A laboratory bottle needs a clean edge at its mouth, so that the last drop returns inside. This part provides it, and users replace it by hand. Heights are from the glass rim.

- Glass lip: 38.8 ±0.2 mm across, top edge rounded 0.8 mm, straight down to −1.8 mm. Its underside then slopes in at 30° to the axis, to a 37.4 mm groove.
- Sit on the lip without play at room temperature, and stay caught in steam at 121 °C.
- Leave the rim free inside 37.3 mm diameter, where the cap seals.
- The cap's thread, 42.6 mm clear, passes over it. The cap's ceiling stops at +2.9 mm, with a 1.8 mm corner radius.
- Touches water, 70% ethanol and dilute bleach.
- 50,000 a year, plus spares.

The drop must let go of the edge, so I want a thin edge in a material that water wets poorly. Medical polypropylene does that, bears the steam, and stretches enough to snap on. It is injection moulded with the gate at the foot, away from the pouring edge.

The edge is 41.6 mm across, 0.5 mm wide and 1.4 mm above the rim. It passes the cap's thread with 0.5 mm a side. A cone of about 45° leads back from it to rim level.

A barb is moulded to reach about 0.5 mm a side under the lip. As moulded it overlaps the 30° slope by 0.3 mm, so hoop tension pulls the ring down onto the lip's round. With ±0.1 mm on the ring, the moulded reach is at least 0.34 mm. Steam opens it by up to 0.3 mm, so the loosest pair is only just held until it cools. The skirt tapers in to a 0.6 mm foot, so the barb gives softly.

CAD program (build123d, mm):

```python
"""Pouring ring."""

from math import radians, tan
from build123d import *

RIM_Z = 100
LIP_R, LIP_Z, LIP_ROUND, LIP_SLOPE = 19.4, 98.2, 0.8, 30  # lip for the pouring ring; its underside slopes
RING_R, RING_FOOT_Z, RING_FOOT_W = 20, -2.8, 0.6  # its skirt tapers in to the foot, so that the barb gives softly
EDGE_R, EDGE_W, EDGE_Z = 20.8, 0.5, 1.4  # the pouring edge passes the cap's thread
BARB_R, BARB_SQUEEZE = LIP_R - 0.55, 0.3  # as moulded: it presses on the lip's slope and draws the ring down onto the lip
RAMP_R = LIP_R - 0.3  # the barb's lead-in starts here
RIDGE = LIP_ROUND * (1 - tan(radians(22.5)))  # overhang of the 45 degree flank that lies on the lip's round


def under_lip(r):
    """The height at which the underside of the glass lip has that radius."""
    return LIP_Z - (LIP_R - r) / tan(radians(LIP_SLOPE))


BARB_Z = under_lip(BARB_R + BARB_SQUEEZE) - RIM_Z
RING_SECTION = [
    (RAMP_R, RING_FOOT_Z), (RAMP_R + RING_FOOT_W, RING_FOOT_Z), (RING_R, 0, 1),
    (EDGE_R, EDGE_Z), (EDGE_R - EDGE_W, EDGE_Z), (LIP_R - RIDGE, 0),  # pouring edge and cone
    (LIP_R, -RIDGE, LIP_ROUND),  # seat on the lip
    (LIP_R, under_lip(LIP_R + BARB_SQUEEZE) - RIM_Z, 0.3), (BARB_R, BARB_Z, 0.5),  # barb
]


def section(points):
    """The face that a half section encloses, standing in the XZ plane."""
    with BuildSketch(Plane.XZ) as sketch:
        Polygon(*[p[:2] for p in points], align=None)
        for r, z, radius in (p for p in points if len(p) == 3):
            fillet(sketch.vertices().sort_by_distance((r, z, 0))[0], radius)
    return sketch.sketch.face()


with BuildPart() as ring:
    revolve(section(RING_SECTION), Axis.Z)

result = ring.part
```
